On the stand of a cable soldering machine, two control units need a housing that also carries the solder feeder on its roof. Measured from the stand's left edge, the units occupy 28 to 138 mm and 185 to 305 mm; the taller is 100 mm high, the deeper 85 mm. Separate end sheets, 2 mm thick and cut to suit this part, close the front and back with 106 mm between them, and the stand's top is the floor. The front sheet has an opening from 22 to 312 mm, 118 mm high from the floor, through which the units go in. The feeder weighs about 1.1 kg and has two M4 screws at 222 and 272 mm from the left edge, 80 mm behind the housing's front. Room is 400 mm wide and 160 mm high, indoors, and 60 are needed a year.

The housing needs a roof and two sides, since the stand and the end sheets close the rest. One strip of DC01, laser cut and bent twice, gives all three without a seam, and 60 a year wouldn't repay a press tool.

It is 334 mm wide and 140 mm high, which leaves 38 mm over the taller unit for air and leads. Its length of 106 mm fits between the end sheets, to which it is welded.

The sheet is 2 mm thick because the roof carries the feeder. Taken as a plain beam over 330 mm, it sags 11 x 330³ / (48 x 206,000 x 71) = 0.6 mm, and the welded ends reduce that. The bends have a 2 mm inside radius. Two 4.5 mm holes take the feeder's M4 screws, with nuts reached from inside, through the front sheet's opening before the units go in. The hood is coated with the welded frame.

The part in CadQuery (millimetres):

```python
"""Bay hood. x runs from the stand's left edge, y from the outer face of the 2 mm front sheet, z from the stand's top.

The hood itself starts at y = 2, so its holes lie 78 from its own front edge.
"""

import cadquery as cq

CLEAR = {3: 3.4, 4: 4.5, 5: 5.5, 6: 6.6, 8: 9, 10: 11, 12: 13.5}  # ISO 273 clearance holes
DEPTH = 450
HOOD_T = 2
BAY = ((0, 334), (DEPTH - 110, DEPTH), (0, 140))
FEEDER_AT = (312, DEPTH - 50, 695)
FEEDER_FEET = [(-90, 20), (-40, 20)]


def channel(width, length, height, t):
    """A U with its back on top, bent to an inside radius of one thickness."""
    inside = (
        cq.Workplane("XY", origin=(t, 0, 0))
        .box(width - 2 * t, length, height - t, centered=False)
        .edges("|Y and >Z")
        .fillet(t)
    )
    return (
        cq.Workplane("XY")
        .box(width, length, height, centered=False)
        .edges("|Y and >Z")
        .fillet(2 * t)
        .cut(inside)
    )


(x0, x1), (y0, y1), (_, high) = BAY
hood = (
    channel(x1 - x0, y1 - y0 - 2 * HOOD_T, high, HOOD_T)
    .translate((x0, HOOD_T, 0))
    .faces(">Z")
    .workplane(origin=(0, 0, high))
    .pushPoints([(FEEDER_AT[0] + x, FEEDER_AT[1] + y - y0) for x, y in FEEDER_FEET])
    .hole(CLEAR[4], HOOD_T)
)

result = hood
```
